- Keeps a floor squeegee from folding its rubber blades too far: it runs clear of the floor until they have bent by 2 to 5 mm, then carries the rest.
- Axis: 20 mm above the floor while the blades are still straight.
- It turns on a fixed steel sleeve, 11.98 mm in diameter, with 10 mm between a flange and a washer.
- Load: about 50 N.
- Travel speed 1.05 m/s, on hard floors that must not be marked.
- Always wet, with grit and disinfectant; nobody will oil it.
- A wearing part that the owner replaces; 600 a year.

With the axis 20 mm up, a diameter of 34 mm leaves 3 mm under the roller, inside the 2 to 5 mm asked.

Acetal runs on steel without oil, takes up little water and doesn't mark floors, so the roller needs no separate bearing that grit could seize. It is turned from bar and parted off; 600 simple rings a year don't call for a mould. Acetal doesn't stand chlorine bleach or peracetic acid, so the owner's manual must rule out disinfectants that contain either.

The bore is 12.1 mm on the 11.98 mm sleeve, and the width 9.6 mm in a 10 mm gap, so it stays free when dirt gets in. Chamfers of 2 mm on the rim help it over the edges of joints that it meets sideways, as the squeegee swings; over a joint across its way they do nothing.

At 1.05 m/s it turns at 590 rpm, and the bore rubs at 0.37 m/s under 50 / (12 × 9) = 0.46 MPa, as the bore's chamfers take 0.6 mm of the width. The product, 0.17 MPa m/s, is high for dry acetal. The roller counts on the wet floor, and its life is still to be tested.

CAD program (CadQuery, mm):

```python
"""Support roller."""

import cadquery as cq

ROLLER_D = 34
ROLLER_AXLE_D = 12


def roller(d, width=10, axle=10):
    return (
        cq.Workplane("XY", origin=(0, 0, 0.2))
        .circle(d / 2)
        .circle((axle + 0.1) / 2)
        .extrude(width - 0.4)
        .edges("%CIRCLE")
        .edges(cq.selectors.RadiusNthSelector(-1))
        .chamfer(2)
        .edges("%CIRCLE")
        .edges(cq.selectors.RadiusNthSelector(0))
        .chamfer(0.3)
    )


result = roller(ROLLER_D, axle=ROLLER_AXLE_D)
```
